In a drone's camera mount, small ball bearings keep a curved rail from lifting off its rollers. This pin carries one of them, standing out from a 5 mm anodised aluminium plate.

Measure from the plate's back face. The plate has a plain 4 mm hole right through. The bearing is 3 x 7 x 3 mm (bore, outside, width) and must sit from 7.5 to 10.5 mm. Lugs of the moving rail sweep past at 11 mm, so nothing may stand beyond 10.8. The back of the plate has to stay flush. The bearing sees up to 10 N sideways, in bumps. It must not work loose under vibration, and it is never taken apart. 160 a year.

With 0.5 mm between the bearing and the moving lugs there is no room for a screw head or a clip, and the back must be flush too. So the pin is bonded at both ends with retaining compound, which also resists vibration. The compound cures poorly between stainless steel and anodising, so the pin is first wiped with its activator.

It is turned from 303 stainless and parted off in one set-up. The large end is 3.98 mm and the small end 2.98 mm, each 0.02 mm under its hole to leave a film for the compound. The shoulder at 7.5 mm sets the bearing's place on the pin. Nothing in the plain hole stops the pin itself, so the fitter holds a flat block against the plate's back and pushes the pin in until it meets the block; no gauge is needed. Overall length is 10.5 mm, level with the bearing's outer face, and a 0.3 mm chamfer starts the bearing.

Strength is no issue. 10 N acts 4 mm from the plate, and 40 N mm on a 4 mm pin is about 6 MPa.

CAD program (CadQuery, mm):

```python
"""Keeper pin. The keeper bearing is bonded onto its small end, against the shoulder."""

import cadquery as cq

EDGE = 0.3
GLUE_GAP = 0.02
ARCH_Y = 29
RAIL_T = 6.5
KEEPER_BORE, KEEPER_W, KEEPER_HOLE = 3, 3, 4
CARRIER_Y = 15

KEEPER_Y = ARCH_Y - RAIL_T
KEEPER_PIN = [(KEEPER_BORE - GLUE_GAP, KEEPER_Y + KEEPER_W - CARRIER_Y), (KEEPER_HOLE - GLUE_GAP, KEEPER_Y - CARRIER_Y)]  # diameter, height

(seat, length), (d, shoulder) = KEEPER_PIN
result = (
    cq.Workplane("XY")
    .circle(d / 2)
    .extrude(shoulder)
    .faces(">Z")
    .workplane()
    .circle(seat / 2)
    .extrude(length - shoulder)
    .faces(">Z")
    .edges()
    .chamfer(EDGE)
)
```
